The cover of a robot's electronics box, which also carries a water nozzle on a post. Ten a year; it must stay tight under water jets. Datum: centre of the cover, at the walls' top rim; y runs rearward.

- Box: 340 × 535 mm outside, walls 10 mm thick.
- A sponge cord lies in the middle of the rim and needs a flat face above it.
- M4 screws come through the walls 6 mm below the rim: ten per long side at 50 mm pitch, four per end at 52 mm. Their holes lead past the cord into the box, so a nylon washer under each head seals them.
- The post's base plate takes six M6 from above, at x ±60 and y −167.5, −37.5 and +182.5.
- Hose and jet tip the post rearward with 105 N m, mainly on the two front pairs.

The post's load enters at six points, so the lid is a thin skin with three cross ribs under those points. Milled from one aluminium 6061-T6 plate, it has no seam to leak. It stands 31 mm high, with a 3 mm skin.

The ribs are 14 mm wide and 17 mm high. Over the front pair's 130 mm, 105 N m gives 808 N per rib, or 404 N at each screw: 404 × 95 = 38 N m. At a threaded hole, 8 mm of width and 20 mm of height remain, so the stress is about 72 MPa. The M6 holes are blind and leave the box closed.

A lip 12 mm deep and 5 mm thick drops inside the walls with 0.2 mm play and takes the 28 M4 threads. The screws therefore pull from the side, and the flat rim above the cord stays unbroken. Outer top edges are rounded by 10 mm.

The part in CadQuery (millimetres):

```python
"""Lid."""

import cadquery as cq

SIDES = (1, -1)  # left, right
POCKET_R = 6.5  # the lip's outside corners
PITCH = {3: 0.5, 4: 0.7, 5: 0.8, 6: 1, 8: 1.25, 10: 1.5, 12: 1.75}
CORE = {3: 2.5, 4: 3.3, 5: 4.2, 6: 5, 8: 6.8, 10: 8.5, 12: 10.2}
BOX_H = 95
BOX_W = 340
BOX_L = 535
BOX_Y = -52.5
BOX_T = 10
LID_SCREW_H = 89
SIDE_LID_SCREWS, END_LID_SCREWS = [50 * (k - 4.5) for k in range(10)], [52 * (k - 1.5) for k in range(4)]
LID_H = 31
LID_R = 11
LID_EDGE = 10
LID_SKIN, LID_LIP_H, LID_LIP_T, LID_PLAY, LID_POCKET_R, LID_RIB_W, LID_RIB_H, LID_RIB_Y = 3, 12, 5, 0.2, 10, 14, 17, (-220, -90, 130)
PLATE_SCREW_X = 60


def rounded_block(width, length, height, radius, y=0, z=0):
    """A block standing on z, its upright edges rounded."""
    return (
        cq.Workplane("XY", origin=(0, y, z))
        .box(width, length, height, centered=(True, True, False))
        .edges("|Z")
        .fillet(radius)
    )


def tapped(d, depth):
    """A blind thread, drilled three pitches deeper."""
    core = CORE[d]
    drill = depth + 3 * PITCH[d]
    return (
        cq.Workplane("XZ")
        .polyline([(0, 0), (d / 2, 0), (d / 2, -depth), (core / 2, -depth), (core / 2, -drill), (0, -drill - 0.3 * core)])
        .close()
        .revolve(360, (0, 0, 0), (0, 1, 0))
    )


PLATE_HOLES = [(s * PLATE_SCREW_X, y) for s in SIDES for y in LID_RIB_Y]

lip = (BOX_W - 2 * (BOX_T + LID_PLAY), BOX_L - 2 * (BOX_T + LID_PLAY))
room = (lip[0] - 2 * LID_LIP_T, lip[1] - 2 * LID_LIP_T)
rib_z = LID_H - LID_SKIN - LID_RIB_H

lid = rounded_block(BOX_W, BOX_L, LID_H, LID_R).faces(">Z").edges().fillet(LID_EDGE)
lid = lid.union(rounded_block(*lip, LID_LIP_H, POCKET_R, z=-LID_LIP_H))
lid = lid.cut(rounded_block(*room, rib_z + LID_LIP_H, LID_POCKET_R, z=-LID_LIP_H))

# bays between the ribs
ribs = [y - BOX_Y for y in LID_RIB_Y]
starts = [-room[1] / 2] + [y + LID_RIB_W / 2 for y in ribs]
ends = [y - LID_RIB_W / 2 for y in ribs] + [room[1] / 2]
for start, end in zip(starts, ends):
    lid = lid.cut(rounded_block(room[0], end - start, LID_RIB_H, LID_POCKET_R, y=(start + end) / 2, z=rib_z))

for x, y in PLATE_HOLES:
    lid = lid.cut(tapped(6, 14).translate((x, y - BOX_Y, LID_H)))

# screw holes through the lip, each straight across to the opposite wall
z = LID_SCREW_H - BOX_H
side_holes = (
    cq.Workplane("YZ", origin=(0, 0, z))
    .pushPoints([(y, 0) for y in SIDE_LID_SCREWS])
    .circle(4 / 2)
    .extrude(BOX_W / 2, both=True)
)
end_holes = (
    cq.Workplane("XZ", origin=(0, 0, z))
    .pushPoints([(x, 0) for x in END_LID_SCREWS])
    .circle(4 / 2)
    .extrude(BOX_L / 2, both=True)
)
lid = lid.cut(side_holes).cut(end_holes)

result = lid
```
